A small gripper needs 3,000 fingers a year, two for each arm. Each stands on a flat metal slider, 22.6 mm long in the direction of travel and 27 mm high. Measure x outward from the gripping face, y from mid-height and z forward from the slider. Two 2.2 mm tapping screws come from the slider at x = 2.6, y = ±11 and reach 4.5 mm into the finger. A 3 mm hole through the slider's 2 mm plate, at x = 19.5, y = 0, can locate it. The fingertip is at z = 32. A soft pad covers the gripping face, 27 × 32 mm; its four 2.4 mm studs, at z = 9.7 and 24.5, y = ±8, have 3.2 mm barbs that must snap in behind a wall 2 mm thick. The finger presses with up to 62 N, at worst at its tip, and should be light. It works in dry rooms.

At 3,000 a year a small mould pays for a shape this open, and glass-filled nylon is stiff and takes tapping screws. The finger is a wedge, 22.6 mm deep at the root and narrowing toward the tip, as the bending moment does.

Four windows run through its height and leave a truss with ribs of roughly 1.5 to 2.7 mm; the root stays thicker round the screws. They open in the mould's main direction. The mould parts at mid-height, with 0.6° of draft each way. Side cores form the root and the pad's seat.

The gripping wall is 2 mm thick, and the stud holes lead into two of the windows, where the barbs have room to open.

The grip tips the finger outward about its heel, 20 mm from the screws. At the tip 62 N makes 62 × 32 / 20 = 99 N, or 50 N a screw. The screws' pilot holes are 1.8 mm wide and 5.5 mm deep. A 2.8 mm peg, 1.8 mm long, keeps the finger straight, and a pocket cores out the root between the screws.

CAD program (FreeCAD, mm):

```python
"""Finger. A trussed wedge, parted at its middle; its root is z = 0. Here x counts from the middle of the open gripper, so the gripping face is x = 27. Side cores form the root and the pad's seat."""

import math

import FreeCAD as App
import Part
from FreeCAD import Vector

HAND_LENGTH = 130
THIN = 1.5
LEAD_IN = 0.3
FRAME_BACK = 80.5
FRAME_FRONT = FRAME_BACK + THIN
CARRIAGE_TOP = 8
RAIL_SEAT_HEIGHT = 6
RAIL_BACK = FRAME_FRONT + RAIL_SEAT_HEIGHT
OPENING = 51
JAW_HEIGHT = 27
JAW_OUT = 49.6
PAD_T = 1.2
PAD_RIB = 0.3
JAW_IN = OPENING / 2 + PAD_RIB + PAD_T
SLIDER_T = 2
FINGER_ROOT = RAIL_BACK + CARRIAGE_TOP + SLIDER_T
FINGER_TIP, FINGER_HEEL, FINGER_DRAFT = 3.5, 3, 0.6
FINGER_SCREWS, FINGER_PILOT, PEG_Y, PEG = (29.6, 11), (1.8, 5.5), 46.5, 3
ROOT_POCKET, ROOT_POCKET_AT = (3.4, 15, 4.6), 30.6  # cores out the finger's root
PAD_STUDS = [(a, s * 8) for a in (107.7, 122.5) for s in (-1, 1)]
STUD = 2.4
TRUSS_WALL = 2
TRUSS = [[(100, 34), (100, 47.6), (109.5, 41.3)], [(104.5, 29), (111, 29), (111, 39), (104.5, 34.2)],
         [(112.8, 29), (118, 29), (118, 36), (112.8, 39.3)], [(119.8, 29), (127, 29), (127, 30), (119.8, 34.8)]]
SIDES = (-1, 1)


def outline(points):
    """The corners of a polygon, anticlockwise."""
    area = sum(a[0] * b[1] - b[0] * a[1] for a, b in zip(points, points[1:] + points[:1]))
    return points if area > 0 else points[::-1]


FINGER_HOLES = [(FINGER_SCREWS[0], s * FINGER_SCREWS[1]) for s in SIDES]
FINGER_LENGTH = HAND_LENGTH - FINGER_ROOT
STUDS = [(a - FINGER_ROOT, y) for a, y in PAD_STUDS]


def rounded(points, radii, inset, z):
    """The wire of a convex, anticlockwise polygon at height z, moved in by inset, with rounded corners."""
    points = [Vector(x, y, z) for x, y in points]
    corners = []
    for i, point in enumerate(points):
        before = (point - points[i - 1]).normalize()
        after = (points[(i + 1) % len(points)] - point).normalize()
        half = before.getAngle(after) / 2
        inward = (after - before).normalize()
        corner = point + inward * (inset / math.cos(half))
        radius = radii[i] - inset if radii[i] else 0
        reach = radius * math.tan(half)
        middle = corner + inward * (radius / math.cos(half) - radius)
        corners.append((corner - before * reach, middle, corner + after * reach))
    edges = []
    for i, (start, middle, end) in enumerate(corners):
        if radii[i]:
            edges.append(Part.Arc(start, middle, end).toShape())
        edges.append(Part.LineSegment(end, corners[(i + 1) % len(corners)][0]).toShape())
    return Part.Wire(edges)


def drafted(points, radii, heights, draft):
    """A prism through the heights that narrows by the draft angle away from z = 0."""
    slope = math.tan(math.radians(draft))
    prism = Part.makeLoft([rounded(points, radii, abs(z) * slope, z) for z in heights], True, True)
    if prism.Volume < 0:
        prism.reverse()
    return prism


def parted(points, radii, reach, draft):
    """A profile in x and z, drafted both ways from the parting plane y = 0."""
    prism = drafted(points, radii, (-reach, 0, reach), draft)
    prism.rotate(Vector(0, 0, 0), Vector(1, 0, 0), 90)
    return prism


def truss_windows():
    windows = []
    for window in TRUSS:
        core = outline([(y, a - FINGER_ROOT) for a, y in window])
        windows.append(parted(core, [0.4] * len(core), JAW_HEIGHT, -FINGER_DRAFT))
    return windows


def root_cores():
    """The pocket and the two pilot holes in a finger's root."""
    x, y = ROOT_POCKET[0] / 2, ROOT_POCKET[1] / 2
    pocket = [(ROOT_POCKET_AT - x, -y), (ROOT_POCKET_AT + x, -y), (ROOT_POCKET_AT + x, y), (ROOT_POCKET_AT - x, y)]
    cores = [drafted(pocket, [0.8] * 4, (0, ROOT_POCKET[2]), 1)]
    for x, y in FINGER_HOLES:
        cores.append(Part.makeCylinder(FINGER_PILOT[0] / 2, FINGER_PILOT[1], Vector(x, y, 0)))
    return cores


plan = [(JAW_IN - 1, -1), (JAW_OUT, -1), (JAW_OUT, FINGER_HEEL), (JAW_IN + FINGER_TIP, FINGER_LENGTH), (JAW_IN - 1, FINGER_LENGTH)]
finger = parted(plan, [0, 0, 2, 2, 0], JAW_HEIGHT / 2, FINGER_DRAFT)
finger = finger.common(Part.makeBox(JAW_OUT, 2 * JAW_HEIGHT, HAND_LENGTH, Vector(JAW_IN, -JAW_HEIGHT, 0)))
for window in truss_windows():
    finger = finger.cut(window)
for z, y in STUDS:
    finger = finger.cut(Part.makeCylinder(STUD / 2, TRUSS_WALL, Vector(JAW_IN, y, z), Vector(1, 0, 0)))

peg_length = SLIDER_T - 0.2
peg = Part.makeCylinder(PEG / 2 - 0.1, peg_length, Vector(PEG_Y, 0, -peg_length))
peg = peg.makeChamfer(LEAD_IN, [min(peg.Edges, key=lambda e: e.CenterOfMass.z)])
finger = finger.fuse(peg)
for core in root_cores():
    finger = finger.cut(core)

result = finger.removeSplitter()
Part.show(result)
```
